A folding drone arm is halted at each end of its swing by a pin that hangs from a 16 mm aluminium lug and carries a rubber sleeve of 12 mm bore and 34 mm length. The pin goes in from above through an M14 × 1.5 thread in the lug, and the arm's tube, 24 mm in diameter, meets the sleeve with its axis 22 mm below the lug's lower face. A person pushing at the arm's tip gives 880 N there; the pin stays outdoors, must come out with a spanner, and is needed 160 times a year.

The pin is a short cantilever: 880 N at 22 mm is 19 N·m. On a plain end of 11.9 mm that makes 117 MPa, which heat-treated 42CrMo4 carries easily.

The whole piece is turned from 19 mm hexagon bar, so the spanner flats of the 6 mm head come with the stock. The plain end is thinner than the core of the M14 thread, so it passes through the lug before the thread bites. It is 38 mm long. That takes the 34 mm sleeve with 4 mm to spare below the lug and puts the arm's tube well within the rubber. The sleeve's bore is 0.1 mm wider than the pin, so the sleeve would slip off by itself: it is glued on from below once the pin is in the lug, and is cut off before the pin is unscrewed.

A 2 mm relief under the head lets the thread run out, so the head seats flat. Zinc plating protects the steel in the wet aluminium thread.

The part in CadQuery (millimetres):

```python
"""Arm stop."""

import math
import cadquery as cq


def cos(angle):
    return math.cos(math.radians(angle))


LEAD_IN = 0.5
PLAY = 0.05
LUG_T = 16
PIN_D = 12
PIN_THREAD = 14
PIN_AF = 19
STOP_L = (38, 80)
HEAD_H = 6
GROOVE_L = 2


def pin(length, washer=0):
    """Screws through a lug; the origin is under its head, and length is that of its plain end."""
    shank = (
        cq.Workplane("XY")
        .circle(PIN_D / 2 - PLAY)
        .extrude(-(washer + LUG_T + length))
        .faces("<Z")
        .chamfer(LEAD_IN)
    )
    thread = (
        cq.Workplane("XY", origin=(0, 0, -GROOVE_L))
        .circle(PIN_THREAD / 2)
        .extrude(-(washer + LUG_T - GROOVE_L))
        .faces("<Z")
        .chamfer(LEAD_IN)
    )

    # hexagonal head, its top corners turned off at 45 degrees
    top_r = PIN_AF / cos(30) / 2 - LEAD_IN
    cone = (
        cq.Workplane("XZ")
        .polyline([(0, 0), (top_r + HEAD_H, 0), (top_r, HEAD_H), (0, HEAD_H)])
        .close()
        .revolve(360, (0, 0, 0), (0, 1, 0))
    )
    head = cq.Workplane("XY").polygon(6, PIN_AF / cos(30)).extrude(HEAD_H).intersect(cone)

    return shank.union(thread).union(head)


result = pin(STOP_L[0])
```
